Our robot has a loading tray that folds up 90° for the start and drops level for use. Each side of its sheet floor needs an arm that carries it on the frame. Take the pivot as origin, x forward, z up, tray level.

- The pivot pin is 9.9 mm across. A second, equal pin is fixed 32 mm below it and must stop the tray at both ends of its travel.
- The floor's top is at z = 6. Its side rim hangs 22 mm down, from x = −127 to 228, and takes 4 mm rivets at x = −97.5, 62.5, 137.5 and 207.5, z = −6.
- Between rim and pin collars there is 6.5 mm.

A player leans on the lip at x = 337 with 200 N, shared by two arms. Two a year, the same piece for left and right.

A flat plate fits the 6.5 mm gap and serves both sides unhanded, so it is laser-cut from 6 mm 6061.

The stop is an arc slot, 10.4 mm wide, on the 32 mm radius round the 10 mm pivot hole. Its two ends limit the fold. A 100 N share at 337 mm makes 33.7 N m, so the pin presses the slot's end with 33.7 / 0.032 = 1,050 N. About 11 mm of plate lies beyond that end.

Above the pivot the plate rises to a post 100 mm high and slopes down to the front, with a triangular window cut out. It works as a small truss, deep where the moment is greatest. At the front end it is 25 mm deep. There, 100 N × 109 mm over 625 mm³ gives 17 MPa.

The rivet holes are 4.5 mm. The edges are deburred before painting. The pivot hole is masked, as the pin has only 0.1 mm of play in it and a coat of 0.05 mm all round would fill that.

The part in CadQuery (millimetres):

```python
"""Tray side, drawn in the robot's coordinates: x is forward, y is up, and the pivot lies at (827.5, 278)."""

import math
import cadquery as cq


def sin(degrees):
    return math.sin(math.radians(degrees))


def cos(degrees):
    return math.cos(math.radians(degrees))


def polar(radius, degrees, x=0.0, y=0.0):
    return x + radius * cos(degrees), y + radius * sin(degrees)


TRAY_FOLD = 90
RIVET_CLEAR = 4.5
BIG = 25
RAIL_END = 840
POST_X = RAIL_END - BIG / 2
TRAY_PIVOT_Z = 278
TRAY_STOP_R = 32
TRAY_PIN_D = 10
TRAY_Z = 284
TRAY_SIDE_T = 6
TRAY_RIM = 22
TRAY_X = (700, 1056)
TRAY_RIVETS, TRAY_RIVET_DROP = (730, 890, 965, 1035), 12


def rounded(corners, thickness):
    """A plate through corners (x, y, its own radius)."""
    plate = cq.Workplane("XY").polyline([(x, y) for x, y, r in corners]).close().extrude(thickness)
    for x, y, r in corners:
        plate = plate.edges(cq.selectors.NearestToPointSelector((x, y, thickness / 2))).fillet(r)
    return plate


low, high = TRAY_Z - TRAY_RIM, TRAY_Z + 1
side = rounded([(TRAY_X[0], low, 4), (783, low, 5), (803, 232, 20), (842, 232, 8), (846, low + 2, 5), (TRAY_X[1], low + 2, 4), (TRAY_X[1], high + 4, 4),
                (838, 378, 8), (815, 378, 8), (808, 298, 8), (784, 296, 8), (772, high, 8), (TRAY_X[0], high, 4)], TRAY_SIDE_T)
window = rounded([(842, high - 2, 4), (1018, high - 2, 4), (842, 356, 4)], TRAY_SIDE_T)

# the stop pin's slot ends the fold both ways
start, end = 270.3 - TRAY_FOLD, 269.7
slot_r = (TRAY_PIN_D + 0.4) / 2
inner, outer = TRAY_STOP_R - slot_r, TRAY_STOP_R + slot_r
pivot = (POST_X, TRAY_PIVOT_Z)
travel = (
    cq.Workplane("XY")
    .moveTo(*polar(outer, start, *pivot))
    .threePointArc(polar(outer, 225, *pivot), polar(outer, end, *pivot))
    .threePointArc(polar(slot_r, end + 90, *polar(TRAY_STOP_R, end, *pivot)), polar(inner, end, *pivot))
    .threePointArc(polar(inner, 225, *pivot), polar(inner, start, *pivot))
    .threePointArc(polar(slot_r, start - 90, *polar(TRAY_STOP_R, start, *pivot)), polar(outer, start, *pivot))
    .close()
    .extrude(TRAY_SIDE_T)
)

result = (
    side.cut(window)
    .cut(travel)
    .faces(">Z")
    .workplane(origin=(0, 0, TRAY_SIDE_T))
    .pushPoints([pivot])
    .hole(TRAY_PIN_D)
    .faces(">Z")
    .workplane(origin=(0, 0, TRAY_SIDE_T))
    .pushPoints([(x, TRAY_Z - TRAY_RIVET_DROP) for x in TRAY_RIVETS])
    .hole(RIVET_CLEAR)
)
```
